Fifty a year of an inner wall for a welded clamp box, please. Two of them stand either side of a bay with hydraulic valves and tie the top, rear and front together there. Heights z are from the jaw tips; y is from the middle, rear positive.

Top plate underside: z 450. Rear wall: inner face y 83, 6 mm thick, with slots 15.2 × 30.2 mm at z 130 and 400. Front cover: inner face y −83, removable, held to this wall by M8 screws at z 110 and 432.

Hydraulic couplings, 22 mm across flats, cross the wall at y 0, z 300 and 329, and at y −66, z 196 and 224. A hose end, 19 mm thick, also crosses each wall at y −72, at z 329 in one and z 271 in the other. The valves must be reachable with a spanner once the cover is off. A 127 mm rod passes below with its axis at z 50 and must not touch; the wall's lower edge belongs at z 80.

The cover screws into this wall's front edge, and that sets the thickness: an M8 thread in a 15 mm edge keeps 3.5 mm of steel on each side. S355 plate, laser cut, with the two 14 mm deep threads made after welding so that they line up with the cover.

Between z 135 and 416 the front is cut back to y −30. This makes a C that reaches the cover only at its top and bottom, lets the couplings at y −66 and the hose ends at y −72 pass, and leaves room for a spanner.

Two windows, 80 × 120 mm, pierce the web. The upper one, z 282 to 402, passes the other two couplings. The lower one saves about 1.1 kg.

The rod gets a 66 mm radius notch, 2.5 mm clear. Two 30 mm tabs fit the rear wall's slots.

The part in FreeCAD (millimetres):

```python
"""Bulkhead, drawn flat: x here is the brief's y, y here is the height z, and z here runs through the thickness."""

import FreeCAD as App
import Part
from FreeCAD import Vector
import math

M8 = (8, 1.25)
ROD_Z = 50
TOP_Z = 460
TOP_T = 10
UNDER_Z, SKIRT_Z = TOP_Z - TOP_T, 80
SIDE_T = 6
INNER_Y = 83
ROD_NOTCH_R = 66
TAB_W = 30
WALL_TABS = (130, 400)
MID_SCREW_Z = (110, 432)
BULKHEAD_T, BULKHEAD_WAIST = 15, 30
SIDES = (-1, 1)


def tapped(at, along, thread, length):
    """What a drill and its tap take away."""
    r = round(thread[0] - thread[1], 1) / 2
    depth = length + 2 * thread[1]
    thread_bore = Part.makeCylinder(thread[0] / 2, length + 0.5, at - along * 0.5, along)
    core = Part.makeCylinder(r, depth, at, along)
    tip = Part.makeCone(r, 0, r / math.tan(math.radians(118 / 2)), at + along * depth, along)
    return thread_bore.multiFuse([core, tip])


def round_corners(shape, radius, places):
    """Fillet the edges that run through the thickness at places (x, y)."""
    middles = [Vector(x, y, BULKHEAD_T / 2) for x, y in places]
    edges = [e for e in shape.Edges if any(e.CenterOfMass.distanceToPoint(m) < 0.01 for m in middles)]
    return shape.makeFillet(radius, edges)


def notch_corners(radius):
    return [(s * math.sqrt(radius**2 - (SKIRT_Z - ROD_Z) ** 2), SKIRT_Z) for s in SIDES]


def make_window(x, y, width, height, radius):
    left, low = x - width / 2, y - height / 2
    window = Part.makeBox(width, height, BULKHEAD_T, Vector(left, low, 0))
    return round_corners(window, radius, [(left + i * width, low + j * height) for i in (0, 1) for j in (0, 1)])


def make_bulkhead():
    waist = -BULKHEAD_WAIST
    corners = [(INNER_Y, SKIRT_Z), (INNER_Y, UNDER_Z), (-INNER_Y, UNDER_Z), (-INNER_Y, 416), (waist, 416), (waist, 135), (-INNER_Y, 135), (-INNER_Y, SKIRT_Z)]
    outline = Part.makePolygon([Vector(x, y, 0) for x, y in corners + corners[:1]])
    plate = Part.Face(outline).extrude(Vector(0, 0, BULKHEAD_T))
    plate = round_corners(plate, 3, [(-INNER_Y, 416), (-INNER_Y, 135)])
    plate = round_corners(plate, 15, [(waist, 416), (waist, 135)])

    plate = plate.cut(Part.makeCylinder(ROD_NOTCH_R, BULKHEAD_T, Vector(0, ROD_Z, 0)))
    plate = round_corners(plate, 5, notch_corners(ROD_NOTCH_R))

    tabs = [Part.makeBox(2 * SIDE_T, TAB_W, BULKHEAD_T, Vector(INNER_Y - SIDE_T, z - TAB_W / 2, 0)) for z in WALL_TABS]
    plate = plate.multiFuse(tabs).removeSplitter()

    for x, y in ((23, 205), (23, 342)):  # the upper window passes the valve block's couplings
        plate = plate.cut(make_window(x, y, 80, 120, 15))

    for z in MID_SCREW_Z:
        plate = plate.cut(tapped(Vector(-INNER_Y, z, BULKHEAD_T / 2), Vector(1, 0, 0), M8, 14))
    return plate.removeSplitter()


result = make_bulkhead()
Part.show(result)
```
